The power box of our module is an open tray: floor 700 x 210 mm, two long walls 150 mm high, both short ends open. It holds 230 V supplies and servo drivers, with wiring almost up to the walls' edge. It needs a lid that also shuts the ends.

In each long wall there are two M4 nuts, 250 mm to each side of the middle and 12 mm below the upper edge. Cable bushings fill the long walls up to 123 mm above the floor, so stay above them.

Heat must get out at the ends, but no finger may get in. A round can of 434 mm diameter stands 8 mm behind the rear wall at its middle, and reaches down beside the box. The space above is free. Service staff take the lid off often. 60 a year.

One folded sheet can be roof, both ends and two lips, and lifts straight off after four screws. I use 2 mm S235, laser-cut with four bends and painted.

The ends hang 2 mm clear of the tray and the roof lies 2 mm above its walls, so paint and bending tolerance don't make it bind there. Along each long side a lip reaches 24 mm down outside the wall. That is deep enough to cover the M4 nuts with 4.5 mm holes, and it ends above the cable bushings. With its play, the rear lip takes 2.5 of the 8 mm in front of the can, and the screws at ±250 mm lie beyond the can's width.

The tray's walls measure 210 mm outside, and the lips stand 211 mm apart inside. At 210 mm, paint of up to 0.1 mm on each of the four faces that meet here would make the lid 0.4 mm too tight, and it would bind. The 0.5 mm of play on each side leaves 0.6 mm in all for bending tolerance, and the screws draw it in. The rear lip leaves 5.5 mm to the can.

Each end has six slots of 120 x 6 mm, 16 mm apart. They pass air from end to end, and 6 mm is too narrow for a finger. The lips are 680 mm long, which leaves the corners free for bending.

Painted all over, the lid would have no sure contact with the earthed tray, and a loose 230 V wire could make it live. So the paint is kept off a 12 mm circle round each screw hole on the outside, and a toothed washer goes under each screw's head. It joins the lid's bare steel to the screw, and so through the nut to the tray. The bare steel may rust a little, but the teeth bite afresh each time the lid is screwed on.

CAD program (CadQuery, mm):

```python
"""Box cover. Top and ends, with a lip down each long side."""

import cadquery as cq

BOX_W = 700
BOX_L = 210
BOX_H = 150
BOX_T = 2
LIP_PLAY = 0.5  # between each lip and the tray's wall, for paint and bending tolerance
BOX_SCREWS = [(x, z) for x in (-250, 250) for z in (BOX_H - 12,)]
CLEAR = {3: 3.4, 4: 4.5, 5: 5.5, 6: 6.6, 8: 9, 10: 11, 12: 13.5, 16: 17.5, 20: 22}


def strip(width, length, bottom, top, thickness, radius):
    """Sheet bent down at both sides, running along y; sizes are outer ones, radius is the inner one."""
    plane = cq.Workplane("XY", origin=(0, 0, bottom))
    outside = (
        plane.box(width, length, top - bottom, centered=(True, True, False))
        .edges("|Y and >Z")
        .fillet(radius + thickness)
    )
    inside = (
        plane.box(width - 2 * thickness, length, top - bottom - thickness, centered=(True, True, False))
        .edges("|Y and >Z")
        .fillet(radius)
    )
    return outside.cut(inside)


x, y, z = BOX_W / 2 + 2 + BOX_T, BOX_L / 2 + LIP_PLAY + BOX_T, BOX_H + 2 + BOX_T  # outer faces

ends = strip(2 * x, BOX_L - 2 * BOX_T, 2, z, BOX_T, BOX_T)
lips = strip(2 * y, BOX_W - 20, BOX_H - 24, z, BOX_T, BOX_T).rotate((0, 0, 0), (0, 0, 1), 90)
cover = ends.union(lips)

# no paint within 12 across outside: toothed washers earth the lid here
screws = cq.Workplane("XZ").pushPoints(BOX_SCREWS).circle(CLEAR[4] / 2).extrude(y + BOX_T, both=True)
cover = cover.cut(screws)

# vents
vents = (
    cq.Workplane("YZ")
    .pushPoints([(0, 40 + 16 * k) for k in range(6)])
    .slot2D(120, 6)
    .extrude(x + BOX_T, both=True)
)
cover = cover.cut(vents)

result = cover
```
